Needed: the seat for a locating-pin housing on the outer side of a jig's frame tube (30 mm square, 2 mm wall, steel, welded frame). Ten a year, used indoors.

1. Datum: the tube's top edge on its outer face, at the housing's centre line.
2. The housing seats on a plane 15 mm out from the tube.
3. Its two M6 screws are 12 mm either side of the centre line, 2 mm below the tube's top, and enter 7.5 mm.
4. Its two 6 mm dowels are 12 mm either side, 15 mm below the top, pressed in 8 mm deep.
5. A measuring bush, 10 mm outside and 10 mm long, must open downward on the centre line, midway between tube and seat. The finished jig is measured from it.
6. The locating pin can load the housing with 900 N, which twists the seat in its own plane by 77 N m.
7. Seat, holes and bush must agree after the frame has been welded.

The twist decides the joint. Dowels 24 mm apart carry 77 N m as 3.2 kN each, plus 0.45 kN of direct load. Over 6 × 8 mm that is about 76 MPa of bearing, which S355 takes easily. It also welds to the tube. The block is milled, then faced and bored after welding, from one fixture, so seat and bush agree.

It is 56 mm wide, 34 high and 15 thick. It stands 12 mm above the tube and stops 8 mm short of the tube's underside, which leaves a ledge for the lower weld. Its middle lies 8 mm to one side of the housing's.

The threads are 9 mm deep and end blind before the tube. The bush seat comes up from below between the dowels, with 4 mm of metal to each and 2.5 mm to either face.

CAD program (CadQuery, mm):

```python
"""Far nest pad, the seat for the pin housing (the nest).

The origin is the middle of the block's lower edge on the tube's face, with y out from the tube and z up.
The brief's datum, on the tube's top edge at the housing's centre line, lies at (8, 0, 22).
"""

from math import radians, tan
import cadquery as cq

SCREW = 6
SINK_DEPTH = 6.5
DOWEL = 6
DOWEL_IN = 8
OFF_SIZE = 0.02  # a seat is so much under size for a pressed pin or key, and over it for a slip fit
DOWEL_SEAT = DOWEL - OFF_SIZE
THREAD_PITCH = {4: 0.7, 5: 0.8, 6: 1, 8: 1.25}
TAP_PAST = 1.5  # full thread beyond a screw's tip
RUN_OUT = 2
LEAD_IN, THREAD_MOUTH, REAM_STOCK, DRILL_ANGLE = 0.3, 0.5, 0.2, 140
BUSH_GAUGE = (6, 10, 10)  # measuring bush DIN 179: bore, outside, length
NEST_X = -164
NEST_BACK = 15
NEST_PAD_X, NEST_PAD_W, NEST_PAD_T, NEST_PAD_TOP, NEST_PAD_H = -172, 56, 15, 12, 34
NEST_HOLE_X, NEST_SCREW_Z, NEST_DOWEL_Z, NEST_SCREW_L = 12, -2, -15, 16


def bore(places, *wall):
    """A round hole whose wall runs through these (diameter, depth) points."""
    points = [(0, 0), *((d / 2, -depth) for d, depth in wall)]
    cutter = cq.Workplane("XZ").polyline(points).close().revolve(360, (0, 0, 0), (0, 1, 0)).val()
    return places.eachpoint(lambda loc: cutter.moved(loc), useLocalCoordinates=True)


def chamfered(d, edge, depth):
    return [(d + 2 * edge, 0), (d, edge), (d, depth)]


def drill_point(d, start, end):
    return [(d, start), (d, end), (0, end + d / 2 / tan(radians(DRILL_ANGLE / 2)))]


def pilot(d):
    """The drill before a reamer."""
    return round(round(d, 1) - REAM_STOCK, 2)


def reamed(places, d, depth):
    return bore(places, *chamfered(d, LEAD_IN, depth), *drill_point(pilot(d), depth, depth + 1))


def tapped(places, d, depth):
    pitch = THREAD_PITCH[d]
    return bore(places, *chamfered(d, THREAD_MOUTH, depth), *drill_point(d - pitch, depth, depth + RUN_OUT * pitch))


def pair(z):
    return cq.Workplane(front).pushPoints([(side * NEST_HOLE_X, z) for side in (-1, 1)])


# each plane's normal points out of the material
front = cq.Plane(
    origin=(NEST_X - NEST_PAD_X, NEST_PAD_T, NEST_PAD_H - NEST_PAD_TOP), xDir=(-1, 0, 0), normal=(0, 1, 0)
)
underside = cq.Plane(origin=(NEST_X - NEST_PAD_X, NEST_PAD_T / 2, 0), xDir=(1, 0, 0), normal=(0, 0, -1))

result = (
    cq.Workplane("XY")
    .box(NEST_PAD_W, NEST_PAD_T, NEST_PAD_H, centered=(True, False, False))
    .cut(tapped(pair(NEST_SCREW_Z), SCREW, NEST_SCREW_L - NEST_BACK + SINK_DEPTH + TAP_PAST))
    .cut(reamed(pair(NEST_DOWEL_Z), DOWEL_SEAT, DOWEL_IN + 1))
    .cut(reamed(cq.Workplane(underside).pushPoints([(0, 0)]), *BUSH_GAUGE[1:]))
)
```
